- In a breaker's mechanism, this part holds the closing and trip solenoids and takes the upper ends of three return springs.
- Datum: inner face of the left side plate, midway between its two 6.6 mm holes, which stand 20 mm apart, one above the other. This plate alone carries the part.
- Solenoids: 32 mm cases with M16 × 1.5 noses 12 mm long, pointing forward. Axes 32.4 and 73.5 mm from the plate, at datum height; shoulders 6.35 mm behind it. Each pushes with 80 N.
- Two latch springs: 9.4 mm across, 40 and 73.5 mm from the plate. They press upward at 13 mm below the datum, 26 N each.
- Hook spring: up to 115 N upward, on a 3 mm steel hanger whose middle plane is 95.2 mm from the plate.
- Wiring terminals start 104 mm from the plate and must stay reachable from the front.
- Indoors; 150 a year.

A plain flat bar, screwed to the plate by its end, does the job. Carrying it across to the other plate would put it in front of the terminals.

- The section is 12.7 × 38.1 mm, standing on edge because the springs push upward. They bend it with 115 N × 95 mm + 26 N × (40 + 73.5) mm = 13.9 N·m, about 5 MPa at the plate. Both solenoids add 80 N × 106 mm, or 8 MPa. Mild steel is ample.
- The bar is sawn to length, then drilled, tapped and zinc plated.
- Two through holes take the M16 noses. At 12.7 mm the bar gives their threads full length.
- Two 10 mm pockets in the underside, 6 mm deep, keep the latch springs from wandering. The right one lies under a solenoid hole, with 5 mm of steel between.
- Each end has two M6 holes, 15 mm deep at the plate and 12 mm at the hanger.
- At 93.7 mm long, the bar sets the hanger's middle in line with the hook.

CAD program (build123d, mm):

```python
"""Coil bar.

X runs rearward, Y up and Z to the right, along the bar. The brief's datum is at (0, 0, -92.47).
"""

from build123d import *

def grid(xs, ys):
    return [(x, y) for x in xs for y in ys]


def both(half, middle=0):
    return middle - half, middle + half


T3 = 3.04
T5 = 4.76
T6 = 6.35
T10 = 9.53
T13 = 12.7
BAR38 = 38.1
END_PLAY = 0.2  # beside a circlip or a shoulder
BUTTON_XS = (-61, -19)
FRAME_X = (-102 + T10, 102)  # inner faces of the side plates
END_TAP = 15
END_TAP_FLOORS = (FRAME_X[0] + END_TAP, FRAME_X[1] - END_TAP)
BEARING_W = 10
CAM_X = BUTTON_XS[1]
TRACK_W = 15
ROLLER_GAP = TRACK_W + 2 * END_PLAY
LATCH_X = CAM_X + ROLLER_GAP + T6
PAWL_X = -57.5
CLOSE_SLIDE_X = PAWL_X - END_PLAY - T5
COIL_XS, COIL_Z = (CLOSE_SLIDE_X + T5 / 2, CAM_X), 588  # close, trip
COIL_BAR_Y = -165
COIL_BAR_END = LATCH_X - T3 / 2
LATCH_SEAT, LATCH_SPRING, LATCH_POCKET = (COIL_BAR_Y + T13 / 2, 550), 25, 10  # the return springs
LATCH_SPRING_XS = (PAWL_X + BEARING_W / 2, CAM_X)
COIL_BAR_SCREWS = grid([LATCH_SEAT[0]], both(10, COIL_Z))
CUT, FAR = Mode.SUBTRACT, 1200


def outline(points):
    """A face through corners (x, y), or (x, y, radius) where they are rounded."""
    if sum(a[0] * b[1] - b[0] * a[1] for a, b in zip(points, [*points[1:], points[0]])) < 0:
        points = points[::-1]
    face = Face(Wire.make_polygon([p[:2] for p in points]))
    for p in points:
        if len(p) > 2 and p[2]:
            face = face.fillet_2d(p[2], [face.vertices().sort_by_distance((p[0], p[1], 0))[0]])
    return face


def rect(x0, x1, y0, y1, radius=0):
    return [(x0, y0, radius), (x1, y0, radius), (x1, y1, radius), (x0, y1, radius)]


def prism(shape, z0, z1, mode=Mode.ADD, plane=Plane.XY):
    """Extrudes corners or a face from z0 to z1 along the plane's normal."""
    face = outline(shape) if isinstance(shape, list) else shape
    extrude(plane.offset(z0) * face, amount=z1 - z0, dir=plane.z_dir, mode=mode)


def bosses(places, d, z0, z1, mode=Mode.ADD, plane=Plane.XY):
    with Locations(*[plane.location * Pos(x, y, (z0 + z1) / 2) for x, y in places]):
        Cylinder(d / 2, abs(z1 - z0), mode=mode)


def holes(places, d, z0=-FAR, z1=FAR, plane=Plane.XY):
    bosses(places, d, z0, z1, CUT, plane)


with BuildPart() as part:
    screws = [(0, z - COIL_Z) for _, z in COIL_BAR_SCREWS]
    prism(rect(*both(T13 / 2), *both(BAR38 / 2)), FRAME_X[0], COIL_BAR_END)
    holes(screws, 6, FRAME_X[0], END_TAP_FLOORS[0])
    holes(screws, 6, COIL_BAR_END - 12, COIL_BAR_END)
    holes(grid([0], COIL_XS), 16, plane=Plane.YZ)
    holes(grid([0], LATCH_SPRING_XS), LATCH_POCKET, COIL_Z - LATCH_SEAT[1] - LATCH_SPRING, FAR, Plane.XZ)  # spring pockets

result = part.part
```
